- Holds a ball screw's fixed bearings in their housing.
- Datum: the screw's axis at the housing's face; x outward.
- Bearings: two, outer rings 22 mm across, standing 0.2 mm proud of the face. The inner rings, 12 mm across, turn.
- The screw has an 11 mm shoulder just outside them, and is 12 mm across from x = 1 mm.
- Housing: four M3 threads at y = ±12, z = ±7.5 mm, in a pocket 40 x 28 mm with 6 mm corners, 0.5 mm deep.
- Peak thrust 2,154 N, both ways; the rings must never lift.
- In a hard stop a runner block comes to x = 3.7 mm.
- Bearing widths vary by some tenths, and the clamping must allow for it.
- 60 a year.

Only 3.7 mm is free in front of the housing, so the retainer ends at 3 mm and its screws are countersunk. It starts on the proud rings at 0.2 mm, which leaves 2.8 mm of thickness. I use 7075 because so thin a plate has to bend between screws and rings without yielding.

Four M3 screws at 0.5 N m give about 4 x 0.5 / (0.2 x 0.003) = 3.3 kN, above the 2,154 N thrust. The plate touches only the rings. It is a 39 mm disc with flats 27 mm apart, so it can sink into the pocket and follow a narrow pair. The 18 mm bore leaves a 2 mm lip on the outer ring and clears the turning parts.

Outline, bore and countersinks are milled from one side, then the back is faced to thickness.

The model, in build123d:

```python
"""Bearing retainer."""

from dataclasses import dataclass, replace
from build123d import *

WAYS = {"+X": (1, 0, 0), "-X": (-1, 0, 0), "+Y": (0, 1, 0), "-Y": (0, -1, 0), "+Z": (0, 0, 1), "-Z": (0, 0, -1)}
PITCH = {2: 0.4, 2.5: 0.45, 3: 0.5, 4: 0.7, 5: 0.8, 6: 1}
CLEARANCE = {2: 2.4, 2.5: 2.9, 3: 3.4, 4: 4.5, 5: 5.5, 6: 6.6}  # ISO 273, medium
COUNTERBORE = {3: 5.8, 4: 8, 5: 9.5, 6: 11}
SUNK_HEAD = 2.24  # ISO 10642: head over thread
DRILL_POINT = 0.3  # length of a 118 degree point over its diameter


@dataclass(frozen=True)
class Holes:
    """Like holes, entered from the face that looks along side. size is the screw or pin that they are for."""
    side: str
    at: list
    size: float
    depth: float
    kind: str = "clear"  # clear, drill, ream or tap
    through: bool = True
    recess: float = 0  # depth of the counterbore
    sunk: bool = False
    fine: float = 0  # pitch, if not coarse

    @property
    def d(self):
        return CLEARANCE[self.size] if self.kind == "clear" else self.size

    @property
    def pitch(self):
        return self.fine or PITCH[self.size]

    @property
    def drill(self):
        if self.kind == "tap":
            return round((self.size - self.pitch) * 20) / 20
        return round(self.d - 0.2, 1) if self.kind == "ream" else self.d

    @property
    def drill_depth(self):
        return self.depth + (1.6 * self.pitch if self.kind == "tap" else 0.6 if self.kind == "ream" else 0)

    def frames(self, below=0):
        return [Location(Plane(p, z_dir=WAYS[self.side])) * Pos(0, 0, -below) for p in self.at]

    def seats(self):
        return self.frames(self.recess)

    def reversed(self):
        return replace(self, side={"+": "-", "-": "+"}[self.side[0]] + self.side[1])


def grid(xs, ys, zs):
    return [(x, y, z) for x in xs for y in ys for z in zs]


def apart(span, middle=0):
    return middle - span / 2, middle + span / 2


THRUST_SHOULDER = 18
RETAINER, RETAINER_FLATS, RETAINER_THICK = 39, 27, 3
RETAINER_GAP = 0.2  # the outer ring stands proud, and the retainer's screws at 0.5 N m clamp it with 3.3 kN
RETAINER_SCREWS = Holes("+X", grid([RETAINER_THICK], apart(24), apart(15)), 3, RETAINER_THICK, sunk=True)
HANGING = (Align.CENTER, Align.CENTER, Align.MAX)
CUT = Mode.SUBTRACT


def round_x(d, xs, y=0, z=0, mode=Mode.ADD):
    with Locations((sum(xs) / 2, y, z)):
        Cylinder(d / 2, abs(xs[1] - xs[0]), rotation=(0, 90, 0), mode=mode)


def cut_holes(*tables):
    for h in tables:
        with Locations(*h.frames()):
            Cylinder(h.d / 2, h.depth, align=HANGING, mode=CUT)
            if h.recess:
                Cylinder(COUNTERBORE[h.size] / 2, h.recess, align=HANGING, mode=CUT)
            if h.sunk:
                Cone(0, SUNK_HEAD * h.size / 2, SUNK_HEAD * h.size / 2, align=HANGING, mode=CUT)
            if not h.through:
                Cylinder(h.drill / 2, h.drill_depth, align=HANGING, mode=CUT)
                with Locations((0, 0, -h.drill_depth)):
                    Cone(0, h.drill / 2, DRILL_POINT * h.drill, align=HANGING, mode=CUT)


def retainer_outline():
    with BuildSketch(Plane.YZ) as sketch:
        Circle(RETAINER / 2)
        Rectangle(RETAINER + 1, RETAINER_FLATS, mode=Mode.INTERSECT)
    return sketch.sketch


with BuildPart() as retainer:
    extrude(Pos(RETAINER_GAP, 0, 0) * retainer_outline(), RETAINER_THICK - RETAINER_GAP)
    round_x(THRUST_SHOULDER, (0, RETAINER_THICK), mode=CUT)
    cut_holes(RETAINER_SCREWS)

result = retainer.part
```
